Design a bracket that stands up from a 15 mm slotted rail and does two jobs in a school robot kit.

As delivered, it anchors a 3 mm rubber cord that keeps balls from rolling out of the hopper. The cord passes through the bracket 31 mm above the rail's centre line and is knotted behind it. It pulls within 17 degrees of square to the bracket, with up to 10 N when a ball leans on it.

Later, teams will use the same bracket to carry their own 5 mm shafts. These run in flanged bearings that need 9 mm seats and have 12 mm flanges. Put three in a row, 23 mm above the rail's centre line. Gearmotors and plates bolt round each seat with M3 screws on a 16 mm circle.

The rail traps M3 hexagon heads anywhere along its slot; the kit's hole pitch is 8 mm. Indoors, 3,000 a year.

Everything the bracket holds lies in one plane, so a flat plate will do, 3 mm thick and moulded in glass-filled nylon. The mould makes all the holes at no extra work, which drilling would not.

Seven 3.2 mm holes at 8 mm pitch run along the foot, so teams can choose their screws. The three seats stand 18 mm apart, which leaves 6 mm between bearing flanges. Each has six screw holes round it. Neighbouring rings come within 0.9 mm of each other, and that sets how close the seats can be.

The top hole of the last ring is 31 mm up, so it takes the cord and no special hole is needed. The cord's 10 N acts 23.5 mm above the rail's edge. Over a solid width of 78 mm that bends the plate to only 2 MPa. One upper corner is cut off at a slant, beyond the last seat.

The part in CadQuery (millimetres):

```python
"""Motion bracket."""

import math

import cadquery as cq

RAIL = 15
HALF = RAIL / 2
PITCH = 8
HOLE = 3.2
SEAT = 9
PLATE = 3
MOTION_UP, MOTION_SEATS, MOTION_HOLES = 23, (0, 18, 36), (0, 24, 48)
MOTION_OUTLINE = [(-12, -HALF), (66, -HALF), (66, HALF), (46, 38), (-12, 38)]

rail_holes = [(x, 0) for x in range(0, MOTION_HOLES[-1] + 1, PITCH)]
seats = [(x, MOTION_UP) for x in MOTION_SEATS]
seat_holes = [
    (x + PITCH * math.cos(math.radians(a)), y + PITCH * math.sin(math.radians(a)))
    for x, y in seats
    for a in range(30, 390, 60)
]

bracket = cq.Workplane("XY").polyline(MOTION_OUTLINE).close().extrude(PLATE)
bracket = bracket.edges("|Z").fillet(2)

holes = cq.Workplane("XY").pushPoints(rail_holes + seat_holes).circle(HOLE / 2).extrude(PLATE)
seat_bores = cq.Workplane("XY").pushPoints(seats).circle(SEAT / 2).extrude(PLATE)

result = bracket.cut(holes).cut(seat_bores)
```
